Each end of a vehicle's battery box is closed by two removable panels, one above the other, and this is the lower one; 100 a year are needed. From the box's end and its floor's upper face: the walls, folded up from the floor with an inside radius of 2.5 mm, stand 435 mm apart inside, the upper panel starts at height 88.25, and in each wall two M5 shoulder screws sit 75 mm in, at heights 22.5 and 67.5, their shoulders ending 1 mm inside the wall. Guide pins of 5 mm project 5.5 mm from each wall, 20 and 80 mm in, at height 45; battery rails 422 mm wide and 20 high begin 20 mm in, a fuse plug ends 6 mm behind the box's end, and a tab on each side overlaps the panel's upper front corner. It is taken off by hand for every battery change.

The panel has to slide in blind, line up and come tight without pulling the thin walls inward. I fold it from 2 mm S235 as a shallow U, 433 mm wide. That leaves 1 mm a side for the scatter of the bends and for paint, and it is just where the screws' shoulders end, so they tighten on the flange.

The flanges are 90 deep, enough to reach both pins. A 5.2 mm slot with a flared mouth runs in over the inner pin and stops on the outer one, which sets the face level with the box's end. Holes of 6.4 mm take clinched M5 nuts. Inside, the flanges stand 429 apart and pass the rails with 3.5 a side, or 1.5 at the nuts; the 2 mm face stays 4 clear of the fuse plug. Cut edges are chamfered 0.3 for the hands.

The flush face alone gives the hands nothing to pull on, as the gaps are only 2.5 mm below it, 1.5 above and 1 at the sides. So it carries a bought bow handle, on two 5.5 mm holes 120 apart at mid-height, with M5 button-head screws from inside; their heads are 2.75 high and stay 1.25 short of the fuse plug.

The model, in FreeCAD:

```python
"""Lower panel."""

import math

import FreeCAD as App
import Part
from FreeCAD import Vector

BOX_W = 440
BOX_Z = 230
TRAY_T = 2.5
PANEL_T = 2
BEND_R = 2.5
FLOOR_Z = BOX_Z + TRAY_T
SEAM_Z, SEAM = 320, 1.5
PANEL_GAP = 1  # a side, between flange and wall: room for the scatter of four bends and for the paint
PANEL_W = BOX_W - 2 * (TRAY_T + PANEL_GAP)
PANEL_FLANGE, PANEL_SCREW_IN = 90, 75
LOWER_SCREW_ZS = (255, 300)
LOWER_PANEL = (FLOOR_Z + BEND_R, SEAM_Z - SEAM / 2)
PANEL_PLAY, PRESS_NUT_HOLE = 0.5, 6.4
PANEL_PIN_INS = (20, 80)
PANEL_SLOT = 5.2
PANEL_FLARE = 6
HANDLE_HOLES = [(-60, 5), (60, 5)]  # x, thread: a bow handle's screws, put in from inside
FINE_BREAK = 0.3


def flats(part, axis, *levels):
    """The flat faces across an axis at these places along it."""
    return [
        face for face in part.Faces
        if isinstance(face.Surface, Part.Plane)
        and abs(face.normalAt(0, 0).dot(axis)) > 0.9999
        and any(abs(face.CenterOfMass.dot(axis) - level) < 0.01 for level in levels)
    ]


def rims(faces, thickness=0):
    """The edges of these faces and of their openings, without round holes and the short edges across a sheet."""
    wires = [wire for face in faces for wire in face.Wires if any(isinstance(edge.Curve, Part.Line) for edge in wire.Edges)]
    return [edge for wire in wires for edge in wire.Edges if edge.Length > thickness + 0.01]


def channel(width, height, thickness):
    """The section of a sheet folded to a U: its back on the X axis, its legs up."""
    bend_y = BEND_R + thickness
    bend_x = width / 2 - bend_y
    edges = []
    # the outside from left to right, then the inside back again
    for r, side in ((BEND_R + thickness, -1), (BEND_R, 1)):
        x, y, m = bend_x + r, bend_y - r, r * math.sqrt(0.5)
        edges += [
            Part.LineSegment(Vector(side * x, height, 0), Vector(side * x, bend_y, 0)).toShape(),
            Part.Arc(Vector(side * x, bend_y, 0), Vector(side * (bend_x + m), bend_y - m, 0), Vector(side * bend_x, y, 0)).toShape(),
            Part.LineSegment(Vector(side * bend_x, y, 0), Vector(-side * bend_x, y, 0)).toShape(),
            Part.Arc(Vector(-side * bend_x, y, 0), Vector(-side * (bend_x + m), bend_y - m, 0), Vector(-side * x, bend_y, 0)).toShape(),
            Part.LineSegment(Vector(-side * x, bend_y, 0), Vector(-side * x, height, 0)).toShape(),
            Part.LineSegment(Vector(-side * x, height, 0), Vector(-side * (width - thickness - x), height, 0)).toShape(),
        ]
    return Part.Face(Part.Wire(edges))


def panel_slot():
    """From the outer pin's place along +Y to its flared mouth at the flange's edge."""
    length, half = PANEL_FLANGE - PANEL_PIN_INS[0], PANEL_SLOT / 2
    end = Part.Arc(Vector(0, 0, half), Vector(0, -half, 0), Vector(0, 0, -half)).toShape()
    sides = Part.makePolygon([
        Vector(0, 0, -half),
        Vector(0, length - PANEL_FLARE, -half),
        Vector(0, length, -half - PANEL_FLARE / 2),
        Vector(0, length, half + PANEL_FLARE / 2),
        Vector(0, length - PANEL_FLARE, half),
        Vector(0, 0, half),
    ])
    return Part.Face(Part.Wire([end] + sides.Edges))


def end_panel(low, high, screw_zs, openings=()):
    """Its outer face lies on y = 0, its flanges reach toward +Y, and z = 0 is its mid-height.

    The heights given are from the ground, with the upper face of the box's floor at FLOOR_Z."""
    half = (high - low) / 2
    part = channel(PANEL_W, PANEL_FLANGE, PANEL_T).translated(Vector(0, 0, -half)).extrude(Vector(0, 0, 2 * half))
    cuts = [
        Part.makeCylinder(PRESS_NUT_HOLE / 2, PANEL_W, Vector(-PANEL_W / 2, PANEL_SCREW_IN, z - low - half), Vector(1, 0, 0))
        for z in screw_zs
    ]
    slot = panel_slot().translated(Vector(-PANEL_W / 2, PANEL_PIN_INS[0], sum(screw_zs) / 2 - low - half))
    cuts.append(slot.extrude(Vector(PANEL_W, 0, 0)))
    for x, d in openings:
        cuts.append(Part.makeCylinder((d + PANEL_PLAY) / 2, PANEL_T, Vector(-x, 0, 0), Vector(0, 1, 0)))
    for tool in cuts:
        part = part.cut(tool)
    part = part.removeSplitter()
    faces = flats(part, Vector(0, 0, 1), -half, half) + flats(part, Vector(0, 1, 0), PANEL_FLANGE)
    return part.makeChamfer(FINE_BREAK, rims(faces, PANEL_T))


result = end_panel(*LOWER_PANEL, LOWER_SCREW_ZS, HANDLE_HOLES)
Part.show(result)
```
